Needed: the wheel that holds the tilt of a ball launcher's head, 3,000 a year.

It meshes with a steel worm of module 1.25, one start, right hand, 12 mm pitch diameter, at 21 mm centre distance. The ratio is 24:1. The head's trunnion ends in a moulded square, 12 mm across the flats at its shoulder and tapering slightly outward, with corners rounded to 1.3 mm. The wheel slides onto it by hand. Between that shoulder and the cover there are 10.2 mm along the axis, and the worm's axis crosses the middle of this space.

The head moves only 21° each way and is set by hand, a few times an hour at most. A hand pressing on the outlet puts 9 N·m on the wheel while it stands still. It runs indoors with a little grease.

The centre distance leaves a 30 mm pitch diameter: 24 teeth of module 1.25. At 15 mm radius, 9 N·m is 600 N, taken as on one tooth. With a 10 mm face that is 600 / (10 x 1.25 x 0.34) = 141 MPa at the root. Half-hard brass bears this, and it runs well against steel.

The blank is turned, its square broached and the teeth hobbed at the worm's 5.9° lead angle. They are straight across the face and not hollowed round the worm. Contact is smaller that way, which is enough for a hand setting, and the wheel needs no exact position along its axis.

The square hole is 12.06 mm, a sliding fit. Its corners leave 4.9 mm of brass under the teeth. Only about four teeth are ever used; as 24 divides by four, a worn wheel can be put back a quarter turn on.

The model, in build123d:

```python
"""Worm wheel."""

from math import acos, atan2, copysign, cos, degrees, pi, radians, sin, tan
from build123d import *

WORM_MODULE = 1.25
WORM_TEETH = 24
WORM_FACE = 10
WORM_D = 12
SQUARE = 12


def outline(corners, grow=0.0):
    """A closed wire through corners (x, y) or (x, y, radius), moved outward by grow."""
    spots = [Vector(c[0], c[1]) for c in corners]
    hand = copysign(1, sum(a.cross(b).Z for a, b in zip(spots, spots[1:] + spots[:1])))
    turns = []
    for k, corner in enumerate(corners):
        come, go = (spots[k] - spots[k - 1]).normalized(), (spots[(k + 1) % len(spots)] - spots[k]).normalized()
        angle = atan2(come.cross(go).Z, come.dot(go))
        out = Vector(come.Y + go.Y, -come.X - go.X).normalized() * hand
        tip = spots[k] + out * (grow / cos(angle / 2))
        way = copysign(1, angle * hand)
        r = max(corner[2] + grow * way, 0.2) if len(corner) > 2 and corner[2] else 0
        leg = r * abs(tan(angle / 2))
        turns.append((tip - come * leg, tip - out * (way * r * (1 / cos(angle / 2) - 1)), tip + go * leg, r))
    edges = []
    for (start, middle, end, r), following in zip(turns, turns[1:] + turns[:1]):
        if r:
            edges.append(Edge.make_three_point_arc(start, middle, end))
        if (following[0] - end).length > 1e-6:
            edges.append(Edge.make_line(end, following[0]))
    return Wire(edges)


def oblong(x0, x1, y0, y1, r=0):
    return [(x0, y0, r), (x1, y0, r), (x1, y1, r), (x0, y1, r)]


def polar(r, angle, x=0.0, y=0.0):
    return x + r * cos(radians(angle)), y + r * sin(radians(angle))


def block(corners, z0, z1, draft=0.0, grow=0.0, plane=Plane.XY):
    """A prism that has its full size at z0 and narrows toward z1 by the draft."""
    foot = plane.offset(z0) * outline(corners, grow)
    if not draft:
        return Solid.extrude(Face(foot), plane.z_dir * (z1 - z0))
    return Solid.make_loft([foot, plane.offset(z1) * outline(corners, grow - abs(z1 - z0) * tan(radians(draft)))], ruled=True)


def cut(*shapes):
    add(list(shapes), mode=Mode.SUBTRACT)


def gear_flanks(module, teeth, thin, numbers):
    """Involute teeth of 20 degrees, the first on +x, each thinner by thin: for each, its rising and its falling flank."""
    pitch, base = module * teeth / 2, module * teeth / 2 * cos(radians(20))
    involute = lambda r: tan(acos(min(base / r, 1))) - acos(min(base / r, 1))
    half = lambda r: degrees((pi * module / 2 - thin) / (2 * pitch) + involute(pitch) - involute(r))
    radii = (pitch - 1.25 * module, pitch - 0.1 * module, pitch + module)
    return [[[polar(r, 360 * k / teeth + s * half(r)) for r in radii[::-s]] for s in (-1, 1)] for k in numbers]


def gear_face(module, teeth, thin, numbers=None, hub=()):
    """A toothed wheel, or a sector of the teeth named that closes through the points in hub."""
    flanks = [flank for tooth in gear_flanks(module, teeth, thin, numbers or range(teeth)) for flank in tooth]
    edges = []
    for flank, following in zip(flanks, flanks[1:] + flanks[:1]):
        way = [flank[2], *(hub if flank is flanks[-1] else ()), following[0]]
        edges += [Edge.make_three_point_arc(*flank), *(Edge.make_line(a, b) for a, b in zip(way, way[1:]))]
    return Face(Wire(edges))


WORM_HELIX = degrees(atan2(WORM_MODULE, WORM_D))
WHEEL_TWIST = degrees(WORM_FACE * tan(radians(WORM_HELIX)) / (WORM_MODULE * WORM_TEETH / 2))

half = SQUARE / 2 + 0.03
with BuildPart() as wheel:
    add(Solid.extrude_linear_with_rotation(gear_face(WORM_MODULE, WORM_TEETH, 0.08), (0, 0, 0), (0, 0, WORM_FACE), WHEEL_TWIST))
    cut(block(oblong(-half, half, -half, half), 0, WORM_FACE))

result = wheel.part
```
